Splashed water runs down the mounting-bolt wells of a valve's wiring box and can creep between box and valve body. This gasket keeps it from the live parts inside.

Origin: centre of the joint, x along the valve, in mm. The body's top is flat to x = ±30.8 and y = ±23. The box stands on feet 0.8 high, which set the gap. They are up to 6.8 in diameter, at (2, -15), (-2, 15) and (±23.5, 0); the first two surround M4 screws whose holes lead into the box. So does a hollow, 7.6 in diameter, at (9.8, 16). All these must lie on the dry side. The wet wells are 10.1 in diameter, at (21.5, ±15.5) and (-19, ±16.25).

The joint sees oily hands and mineral oil at up to 70 °C, but no pressure. 20,000 a year, one per valve.

The seal line has to pass inside four wet wells yet outside the feet, the screws and the hollow. That gives a cross-shaped loop, 61 mm long and 43.5 mm wide, whose inner corners curve round the wells and clear them by at least 0.6 mm.

It is die cut from 1 mm nitrile sheet, which withstands mineral oil. A flat loop needs no mould. The feet stop the box at 0.8 mm, so the rubber is squeezed by 20% however hard the screws are tightened.

The web is 3 mm wide all round. Beside the hollow at (9.8, 16) the box has no face to press on part of it, and 1.9 mm still seals there. The middle is left open, so that the feet stand directly on the valve body and the screws need no holes in the rubber.

The part in FreeCAD (millimetres):

```python
"""Box gasket."""

import math

import FreeCAD as App
import Part
from FreeCAD import Vector

BOLTS = [(21.5, -15.5), (-19, -16.25), (-19, 16.25), (21.5, 15.5)]
BOLT_MID = (BOLTS[0][0] + BOLTS[1][0]) / 2
BOX_GASKET_T = 1


def room_outline(inset=0):
    """A cross-shaped outline between the bolt wells, moved inward by inset all round"""
    x, y = 59 / 2 - inset, 17.6 / 2 - inset
    left = BOLT_MID - 26.5 / 2 + inset
    right = BOLT_MID + 26.5 / 2 - inset
    top = 41.5 / 2 - inset
    outer, inner = 3 - inset, 7 + inset
    corners = [
        (Vector(x, -y, 0), outer),
        (Vector(x, y, 0), outer),
        (Vector(right, y, 0), inner),
        (Vector(right, top, 0), outer),
        (Vector(left, top, 0), outer),
        (Vector(left, y, 0), inner),
        (Vector(-x, y, 0), outer),
        (Vector(-x, -y, 0), outer),
        (Vector(left, -y, 0), inner),
        (Vector(left, -top, 0), outer),
        (Vector(right, -top, 0), outer),
        (Vector(right, -y, 0), inner),
    ]

    # each right-angled corner becomes an arc: start, middle, end
    arcs = []
    for i, (p, r) in enumerate(corners):
        back = (corners[i - 1][0] - p).normalize() * r
        ahead = (corners[(i + 1) % len(corners)][0] - p).normalize() * r
        middle = p + (back + ahead) * (1 - math.sqrt(0.5))
        arcs.append((p + back, middle, p + ahead))

    edges = []
    for i, arc in enumerate(arcs):
        edges.append(Part.LineSegment(arcs[i - 1][2], arc[0]).toShape())
        edges.append(Part.Arc(*arc).toShape())
    return Part.Face(Part.Wire(edges))


gasket = room_outline(-1).cut(room_outline(2)).extrude(Vector(0, 0, BOX_GASKET_T))

result = gasket
Part.show(result)
```
